In the left thigh of a walking exoskeleton, this link hangs on the hip drive and holds a sliding rod that sets the thigh's length. From the hip axis, x runs down the thigh, z outward, and forward is -y. The drive's plate lies on z = 2 and takes M5 screws at (78, ±15.5) and (138, ±15.5), 5 mm dowels at (108, ±15.5), and two more M5 at (53, ±15.5) through a 4.76 mm steel shim that ends at x = 62. The drive's drum, 94 mm across, turns between z = -39 and -3. The rod, 22 mm across, lies at z = -18; its upper end travels from x = 82 to 202, and its inboard side has a closed groove 5.1 mm wide for a locating screw at x = 232. A thigh cuff's lug takes two M5 at (181, ±15.5) on the inboard face, z = -32. A cable clip takes an M4 on the rear face, at x = 244, z = -18. The hip gives 110 N·m at peak, and standing on one leg adds a side moment of 128 N·m, about y; 50 are built a year.

The sleeve is a beam with a long hole in it. I mill it from 7075, 42 mm deep fore and aft. Around the 22 mm bore, a plain 42 × 28 mm section sees only 110,000 / 7,700 = 14 MPa from the hip's torque and 128,000 / 4,700 = 27 MPa from the side moment, so there is metal to remove. Three pockets take it out, one under the drive's plate and two in the rear, each leaving 2 mm to the bore. Beside the lower rear pocket the torque then gives 110,000 / 3,700 = 30 MPa and the side moment 128,000 / 4,100 = 31 MPa, about 61 MPa where they add up. The pockets' edges may double that, to some 120 MPa, against about 160 MPa that 7075 bears in fatigue; this is still to be tested.

The bore starts at the lower end, x = 258, and runs 182 mm up, which clears the rod at its highest. At its lowest, 56 mm stay inside.

To grip the rod, the front wall is slit 1.6 mm wide, and an M6 screw at x = 248 draws it shut through a lug that stands 36 mm forward. A 7 mm cross hole ends the slit, so that it does not crack onward. The saw is a stock one, 100 mm across with a 22 mm bore, and the arbor's rings, 34 mm across, need 17 mm beside its centre. The lug's slope therefore starts only at x = 224, which leaves them 19.1 mm; with an 80 mm saw and a slope from x = 212 it would be 9.2 mm, and the arbor would strike. An M5 screw from inboard runs in the rod's groove; it stops turning and ends the travel.

The nose is hollowed to 97 mm, which clears the drum by 1.5 mm.

CAD program (build123d, mm):

```python
"""Left thigh sleeve."""

import math
from functools import cache
from build123d import *

THIGH_Z = -18
PITCH = {2.5: 0.45, 3: 0.5, 4: 0.7, 5: 0.8, 6: 1, 8: 1.25, 18: 1.5}
CLEAR = {2.5: 2.9, 3: 3.4, 4: 4.5, 5: 5.5, 6: 6.6, 8: 9}
DRUM_IN = -39
CHASSIS_IN = 2
DECK_SCREWS, LINK_SCREWS, LINK_DOWELS = ([(x, y) for x in rows for y in (-15.5, 15.5)] for rows in ([53], [78, 138], [108]))
LINK_HALF, NOSE_R, BLOCK_END, SLIT = 21, 48.5, 148, 1.6
NOSE_PLATE_T, NOSE_PLATE_END = 4.76, 62
SLEEVE_HALF, CLAMP_HALF, CLAMP_FROM, SLEEVE_END, CLAMP_TOP, THIGH_CLAMP = 14, 16.5, 226, 258, 36, (248, 28)
SEAT_POCKET, REAR_POCKETS, POCKET_W, POCKET_CORNER, POCKET_WALL = (68, BLOCK_END), [(83, 133), (143, 172)], 22, 8.5, 2  # they lighten the sleeve, under the chassis and from behind
THIGH_SAW, RELIEF_X, RELIEF_D = (100, (217, 41), (232, 56)), 174, 7  # the slitting saw's diameter and the way of its centre, from where it stops; the hole that ends the slit
THIGH_ROD_D = 22
THIGH_BORE_L = 182
THIGH_KEY_X = 232
CLIP_X = 244
THIGH_LUG_X = (172, 190)
X, Y, Z = Vector(1, 0, 0), Vector(0, 1, 0), Vector(0, 0, 1)
FROM_BASE = (Align.CENTER, Align.CENTER, Align.MIN)


def level(spots, z):
    return [(x, y, z) for x, y in spots]


def rods(spots, way, d, length, mode=Mode.ADD):
    with Locations(*(Plane(p, z_dir=way) for p in spots)):
        Cylinder(d / 2, length, align=FROM_BASE, mode=mode)


def drill(spots, way, d, depth):
    rods(spots, way, d, depth, Mode.SUBTRACT)


def tap(spots, way, d, depth):
    """A blind thread, with the tap drill's run-out under it."""
    drill(spots, way, d, depth)
    drill(spots, way, round(d - PITCH[d] + 0.01, 1), depth + 3 * PITCH[d])


def block(x, y, z, mode=Mode.ADD):
    with Locations((sum(x) / 2, sum(y) / 2, sum(z) / 2)):
        Box(*(abs(b - a) for a, b in (x, y, z)), mode=mode)


def trace(points, closed=False):
    """Lines through (x, y) or (x, y, radius), with an arc at each corner that has a radius."""
    at, ends, arcs = [Vector(*p[:2]) for p in points], [], []
    for k, p in enumerate(points):
        if len(p) < 3:
            ends.append((at[k], at[k]))
            arcs.append([])
            continue
        back, on = (at[k - 1] - at[k]).normalized(), (at[(k + 1) % len(at)] - at[k]).normalized()
        reach = p[2] / math.tan(math.radians(back.get_angle(on)) / 2)
        ends.append((at[k] + back * reach, at[k] + on * reach))
        arcs.append([Edge.make_tangent_arc(ends[k][0], -back, ends[k][1])])
    return [e for k in range(0 if closed else 1, len(at)) for e in (Edge.make_line(ends[k - 1][1], ends[k][0]), *arcs[k])]


def outline(points):
    face = Face(Wire(trace(points, closed=True)))
    return face if face.normal_at().Z > 0 else -face


def slab(face, start, end, plane=Plane.XY, mode=Mode.ADD):
    extrude(plane.offset(start) * face, amount=end - start, dir=plane.z_dir, mode=mode)


def slot_face(a, b, width):
    with BuildSketch() as slot:
        SlotCenterPoint(((a[0] + b[0]) / 2, (a[1] + b[1]) / 2), b, width)
    return slot.face()


def rounded(length, width, radius, centre=(0, 0)):
    with BuildSketch() as face:
        with Locations(centre):
            RectangleRounded(length, width, radius)
    return face.face()


def other_hand(part, about=Plane.XZ):
    with BuildPart() as twin:
        mirror(part, about)
    return twin.part


def saw_slit(saw, z):
    d, *centres = saw
    for a, b in zip(centres, [*centres[1:], (centres[-1][0] + 2 * d, centres[-1][1])]):
        slab(slot_face(a, b, d), z - SLIT / 2, z + SLIT / 2, mode=Mode.SUBTRACT)


def chassis_seat():
    """The hollow nose that hugs the drum, and the holes by which a drive sits on its link."""
    drill([(0, 0, CHASSIS_IN)], -Z, 2 * NOSE_R, CHASSIS_IN - DRUM_IN)
    block((0, NOSE_PLATE_END + 0.3), (-LINK_HALF, LINK_HALF), (CHASSIS_IN - NOSE_PLATE_T, CHASSIS_IN), Mode.SUBTRACT)
    tap(level(DECK_SCREWS, CHASSIS_IN - NOSE_PLATE_T), -Z, 5, 10.5)
    tap(level(LINK_SCREWS, CHASSIS_IN), -Z, 5, 11.5)
    drill(level(LINK_DOWELS, CHASSIS_IN), -Z, 5, 7)


@cache
def make_right_thigh_sleeve():
    def pocket(start, end, middle):
        return rounded(end - start, POCKET_W, POCKET_CORNER, ((start + end) / 2, middle))

    out, inner, wide, floor = THIGH_Z + SLEEVE_HALF, THIGH_Z - SLEEVE_HALF, CLAMP_HALF - SLEEVE_HALF, THIGH_ROD_D / 2 + POCKET_WALL
    with BuildPart() as sleeve:
        slab(outline([(40, CHASSIS_IN), (BLOCK_END + 4, CHASSIS_IN, 8), (BLOCK_END + 20, out, 20), (CLAMP_FROM - 10, out, 20), (CLAMP_FROM, out + wide), (SLEEVE_END, out + wide, 2), (SLEEVE_END, inner - wide, 2),
                      (CLAMP_FROM, inner - wide), (CLAMP_FROM - 10, inner, 20), (72, inner, 8), (58, -22, 12), (40, -22)]), -CLAMP_TOP, LINK_HALF, Plane.XZ)
        slab(outline([(30, LINK_HALF), (CLAMP_FROM - 2, LINK_HALF, 12), (CLAMP_FROM + 13, CLAMP_TOP), (30, CLAMP_TOP)]), DRUM_IN, CHASSIS_IN, mode=Mode.SUBTRACT)  # the lug's slope clears the saw's arbor, 34 across
        chassis_seat()
        drill([(SLEEVE_END, 0, THIGH_Z)], -X, THIGH_ROD_D, THIGH_BORE_L)
        slab(pocket(*SEAT_POCKET, 0), THIGH_Z + floor, CHASSIS_IN, mode=Mode.SUBTRACT)
        for ends in REAR_POCKETS:
            slab(pocket(*ends, inner + POCKET_WALL + POCKET_W / 2), floor, LINK_HALF, Plane.XZ, Mode.SUBTRACT)
        saw_slit(THIGH_SAW, THIGH_Z)
        drill([(*THIGH_CLAMP, out + wide)], -Z, CLEAR[6], CLAMP_HALF)
        drill([(*THIGH_CLAMP, THIGH_Z)], -Z, 6, CLAMP_HALF)
        drill([(RELIEF_X, LINK_HALF, THIGH_Z)], -Y, RELIEF_D, LINK_HALF)
        drill([(THIGH_KEY_X, 0, THIGH_Z)], -Z, 5, CLAMP_HALF)
        drill([(CLIP_X, -LINK_HALF, THIGH_Z)], Y, 4, LINK_HALF)
        tap([(sum(THIGH_LUG_X) / 2, y, inner) for _, y in LINK_DOWELS], Z, 5, 9)
    return sleeve.part


@cache
def make_left_thigh_sleeve():
    return other_hand(make_right_thigh_sleeve())


result = make_left_thigh_sleeve()
```
